Two pumps on a disinfection robot, one feeding and one draining, each draw 450 ml/min of 6 to 20% hydrogen peroxide from the same tank through a part like this, so 600 are needed a year. It hangs upright in a 5.8 mm hole through a silicone bung, whose top is 6 mm above the tank's mouth; the tank's inner floor, 382 x 212 mm, lies 260 mm below that mouth, and a silicone hose of 5 mm bore is pushed over the upper end. As little liquid as possible should stay behind.

PTFE stands in peroxide for years without decomposing it or being attacked, so a length of stock tube does the whole job.

The outside is 6 mm: the bung's 5.8 mm hole grips it, and the 5 mm hose stretches over it. A 1 mm wall leaves a bore of 4 mm, in which 450 ml/min flows at only 0.6 m/s.

Cut to 286 mm, it stands 30 mm above the mouth. That leaves 24 mm over the bung for the hose and puts the lower end 4 mm above the floor. There the square-cut end can still draw freely from all sides. The price is at most 382 × 212 × 4 mm, or 0.32 l, that the pump cannot reach.

CAD program (FreeCAD, mm):

```python
"""Dip tube, upright: z = 0 is its lower end, 256 below the tank's mouth. LOW_Z, TANK_Z, MOUTH_Z, TUBE_TOP and DIP_Z are heights above the ground."""

import FreeCAD as App
import Part
from FreeCAD import Vector

SHEET = 2  # floor of the drip pan that the tank stands in
LOW_Z = 379
TANK = (390, 220, 240)
TANK_WALL = 4
TANK_Z = LOW_Z + SHEET
MOUTH_H = 24
MOUTH_Z = TANK_Z + TANK[2] + MOUTH_H
PORTS = {"return": (-14, 0, 12), "drain": (0, 14, 6), "feed": (14, 0, 6), "probe": (0, -14, 12), "vent": (2, 2, 6)}  # in the bung: x, y, diameter
TUBE_TOP, DIP_Z = MOUTH_Z + 30, TANK_Z + TANK_WALL + 4


def sleeve(outer, bore, z0, z1):
    base = Vector(0, 0, z0)
    return Part.makeCylinder(outer / 2, z1 - z0, base).cut(Part.makeCylinder(bore / 2, z1 - z0, base))


d = PORTS["feed"][2]
length = TUBE_TOP - DIP_Z
wall = 1

result = sleeve(d, d - 2 * wall, 0, length)
Part.show(result)
```
